The wrist of a painting robot sits in a fork, and each arm of the fork has an open pocket in its outer face. One holds a belt drive, the other a coil of leads. Design a lid that fits both sides.

Measure from the wrist's axis, along the fork. The pocket is 85 mm wide and round at the axis, narrows to 68 mm and ends 175 mm back. The flat face round it is 100 mm wide, round in front with a radius of 50 mm, and reaches 185 mm back. M4 threads lie 30, 95 and 160 mm back, 42 mm to each side of the middle. A 1 mm rubber gasket comes between. The contents stand up to 14 mm above your seat as far as 144 mm back, no more than 4.5 mm from there to 165 mm, and nowhere above it beyond that.

The lid must keep out paint mist and water jets, and hold slight air pressure inside. Painters wipe it down, so nothing should catch a rag. 600 a year.

A shallow lid with a thick rim and a hollow inside is a natural casting. At 600 a year a sand pattern in A356 pays, and because the outline is symmetrical one pattern covers both sides of the fork.

The lid is 232 mm long, 98 mm wide and 19 mm high. Its hollow repeats the pocket's outline and is 14.5 mm deep as far as 145 mm back, where it begins to fall with the sloping rear end. That leaves a roof of 4.5 mm, but clears the contents by only 0.5 mm, and a sand casting can be off by 0.8 mm. So the seat must be milled to a depth of 14.5 to 15 mm measured from the hollow's roof, not from the outside, or the leads may rub. The rim is 6.5 mm wide round the nose and about 15 mm beside the narrow part, where the six screws pass through it. The seat is milled flat for the gasket. It doesn't press evenly, though: about 200 mm of rim round the nose lie ahead of the front screws, up to 79 mm past them, and only the lid's stiffness presses there. The nose is the seal's weak spot, and must be tried with air inside and a water jet outside before the series.

The screw heads sit in 8 mm counterbores. The upper edge is bevelled and rounded, and the rear end slopes down towards the fork, so a rag slides over it. Tumbling breaks the remaining edges before the lid is painted.

CAD program (build123d, mm):

```python
"""Cheek cover."""

import math
from collections import namedtuple
from functools import cache
from build123d import *

LEAD = 0.5  # lead-in chamfer
GASKET = 1
PITCH = {3: 0.5, 4: 0.7, 5: 0.8, 6: 1, 8: 1.25, 10: 1.5, 12: 1.75, 16: 2, 24: 3, 36: 1.5}
TAP_DRILL = {3: 2.5, 4: 3.3, 5: 4.2, 6: 5, 8: 6.8, 10: 8.5, 12: 10.2, 16: 14, 24: 21, 36: 34.5}
CLEARANCE = {3: 3.4, 4: 4.5, 5: 5.5, 6: 6.6, 8: 9, 10: 11, 12: 13.5, 16: 18}
DRILL_POINT = 140
FORK_R = 50
FORK_HALF = 64
CHEEK_BACK, CHEEK_OUT, CHEEK_SLOPE = -183, 84, 37
POCKET_R = 42.5
POCKET_HALF = 34
POCKET_BACK = -175
MIDDLE = (0, 0)


def spot(way, u, v, h):
    return Vector({"x": (h, u, v), "y": (u, h, v), "z": (u, v, h)}[way[-1]])


def sense(way):
    return -1 if way[0] == "-" else 1


def stand(way, at, h):
    """The place at (u, v, h) whose z points that way."""
    return Plane(spot(way, *at, h), spot(way, 1, 0, 0), spot(way, 0, 0, sense(way))).location


def normals(circles):
    """The outward angle of the tangent that leaves each circle for the next."""
    return [math.atan2(b[1] - a[1], b[0] - a[0]) - math.acos(max(-1, min(1, (a[2] - b[2]) / math.dist(a[:2], b[:2]))))
            for a, b in zip(circles, circles[1:] + circles[:1])]


def inset(circles, by, least=3):
    """The outline moved inward; corners keep a radius."""
    if len(circles) == 1:
        return [(*circles[0][:2], circles[0][2] - by)]
    out, angles = [], normals(circles)
    for (u, v, r), a, b in zip(circles, angles[-1:] + angles, angles):
        short = max(min(least, r) - (r - by), 0) if r > 0 else 0
        slide = short / (1 + math.cos(a - b)) if short else 0
        out.append((u - slide * (math.cos(a) + math.cos(b)), v - slide * (math.sin(a) + math.sin(b)), r - by + short))
    return out


def arcs(circles):
    """Start, middle and end of the arc on each circle."""
    angles = normals(circles)
    for (u, v, r), a, b in zip(circles, angles[-1:] + angles, angles):
        sweep = (b - a) % math.tau if r > 0 else -((a - b) % math.tau)
        yield [(u + r * math.cos(t), v + r * math.sin(t)) for t in (a, a + sweep / 2, a + sweep)]


def band(way, circles, h):
    if len(circles) == 1:
        return Wire([Edge.make_circle(circles[0][2], Plane(stand(way, circles[0][:2], h)))])
    bends, edges = [[spot(way, *p, h) for p in arc] for arc in arcs(circles)], []
    for bend, following in zip(bends, bends[1:] + bends[:1]):
        straight = (following[0] - bend[2]).length > 0.01
        edges.append(Edge.make_three_point_arc(*bend[:2], bend[2] if straight else following[0]))
        if straight:
            edges.append(Edge.make_line(bend[2], following[0]))
    return Wire(edges)


def prism(way, circles, start, end):
    return Solid.extrude(Face(band(way, circles, start)), spot(way, 0, 0, end - start))


def lofted(way, levels, blend=0, blended=()):
    """A ruled loft through (height, outline); the edges at the blended heights are rounded."""
    solid = Solid.make_loft([band(way, circles, h) for h, circles in levels], ruled=True)
    along = spot(way, 0, 0, 1)
    edges = [e for e in solid.edges() if any(all(abs((e @ t).dot(along) - h) < 1e-3 for t in (0, 0.5, 1)) for h in blended)]
    return solid.fillet(blend, edges) if edges else solid


def slab(way, circles, levels, blend=0, blended=(), least=3):
    """One outline lofted through (height, inset): draft and bevels."""
    return lofted(way, [(h, inset(circles, by, least)) for h, by in levels], blend, blended)


def turned(way, at, profile):
    """A revolve of (radius, height) points; a third number rounds that corner."""
    points = [spot(way, at[0] + p[0], at[1], p[1]) for p in profile]
    face = Face(Wire.make_polygon(points))
    for point, p in zip(points, profile):
        if len(p) > 2:
            face = face.fillet_2d(p[2], [min(face.vertices(), key=lambda v: (Vector(v) - point).length)])
    return Solid.revolve(face, 360, Axis(spot(way, *at, 0), spot(way, 0, 0, 1)))


def wedge(way, points, start, end):
    return Solid.extrude(Face(Wire.make_polygon([spot(way, *p, start) for p in points])), spot(way, 0, 0, end - start))


def remove(*solids):
    add(list(solids), mode=Mode.SUBTRACT)


Seat = namedtuple("Seat", "name way outline top bottom")
Groove = namedtuple("Groove", "name way outline wide top bottom")
Bore = namedtuple("Bore", "name way at d top bottom fit", defaults=[False])
Spigot = namedtuple("Spigot", "name way at d top bottom rough")
Holes = namedtuple("Holes", "name way at d top bottom kind", defaults=["through"])  # through, blind, flat, ream, tap, tap through


def drilled_depth(holes):
    """How far the full diameter of the drill goes."""
    return abs(holes.top - holes.bottom) + {"tap": 3 * PITCH.get(holes.d, 0), "ream": 2}.get(holes.kind, 0)


def machine(cuts):
    """Cuts seats, bores and holes into the piece that is being built."""
    for cut in cuts:
        deep = abs(cut.top - cut.bottom)
        if isinstance(cut, Seat):
            remove(prism(cut.way, cut.outline, cut.bottom, cut.top))
            continue
        if isinstance(cut, Groove):
            remove(prism(cut.way, cut.outline, cut.bottom, cut.top) - prism(cut.way, inset(cut.outline, cut.wide), cut.bottom, cut.top))
            continue
        if isinstance(cut, Spigot):
            edge = cut.top - sense(cut.way) * LEAD
            remove(turned(cut.way, cut.at, [(cut.d / 2 - LEAD, cut.top), (cut.rough / 2, cut.top), (cut.rough / 2, cut.bottom), (cut.d / 2, cut.bottom), (cut.d / 2, edge)]))
            continue
        r, cone = cut.d / 2, 1 / math.tan(math.radians(DRILL_POINT / 2))
        if isinstance(cut, Bore):
            mouth = [(r + LEAD, 0), (r, -LEAD)] if cut.fit else [(r, 0)]
            profile = [(0, 0), *mouth, (r, -deep), (0, -deep)]
        elif cut.kind in ("tap", "ream"):
            pilot, full = (TAP_DRILL[cut.d] if cut.kind == "tap" else cut.d - 0.2) / 2, drilled_depth(cut)
            profile = [(0, 0), (r, 0), (r, -deep), (pilot, -deep), (pilot, -full), (0, -full - pilot * cone)]
        else:
            profile = [(0, 0), (r, 0), (r, -deep), (0, -deep - r * cone * (cut.kind == "blind"))]
        tool = turned("z", MIDDLE, profile)
        remove(*[tool.moved(stand(cut.way, at, cut.top)) for at in ([cut.at] if isinstance(cut, Bore) else cut.at)])


CHEEK_SCREWS = [(x, z) for x in (-30, -95, -160) for z in (42, -42)]
POCKET = [(0, 0, POCKET_R), (-31, POCKET_HALF + 10, -10), (POCKET_BACK + 8, POCKET_HALF - 8, 8), (POCKET_BACK + 8, 8 - POCKET_HALF, 8), (-31, -POCKET_HALF - 10, -10)]
CHEEK_OUTLINE = [(0, 0, FORK_R - 1), (CHEEK_BACK + 10, FORK_R - 11, 10), (CHEEK_BACK + 10, 11 - FORK_R, 10)]
CHEEK_HIGH = CHEEK_OUT - FORK_HALF - GASKET


def cheek_slope(drop):
    return wedge("y", [(CHEEK_BACK - 2, -9), (FORK_R + 5, -9), (FORK_R + 5, CHEEK_HIGH + 5 - drop), (CHEEK_BACK + CHEEK_SLOPE * 1.3, CHEEK_HIGH + 5 - drop), (CHEEK_BACK - 2, 2 - drop)], -60, 60)


@cache
def cheek_skin():
    with BuildPart() as skin:
        add(slab("z", CHEEK_OUTLINE, [(-2, 0), (CHEEK_HIGH - 8, 0.4), (CHEEK_HIGH, 7)], 5, [CHEEK_HIGH - 8, CHEEK_HIGH], 6))
        add(cheek_slope(0), mode=Mode.INTERSECT)
    return skin.part


@cache
def cheek_room():
    with BuildPart() as room:
        add(slab("z", POCKET, [(-3, 0), (CHEEK_HIGH - 9, 0.5), (CHEEK_HIGH - 4.5, 4)]))
        add(cheek_slope(5), mode=Mode.INTERSECT)
    return room.part


CHEEK_CUTS = [Seat("seat", "-z", inset(CHEEK_OUTLINE, -6), -2, 0), Holes("screw", "-z", CHEEK_SCREWS, CLEARANCE[4], 0, 7), Holes("screw", "+z", CHEEK_SCREWS, 8, CHEEK_HIGH, 7, "flat")]
skin = cheek_skin()
room = cheek_room()
cuts = CHEEK_CUTS

with BuildPart() as casting:
    add(skin)
    remove(room)
    machine(cuts)

result = casting.part
```
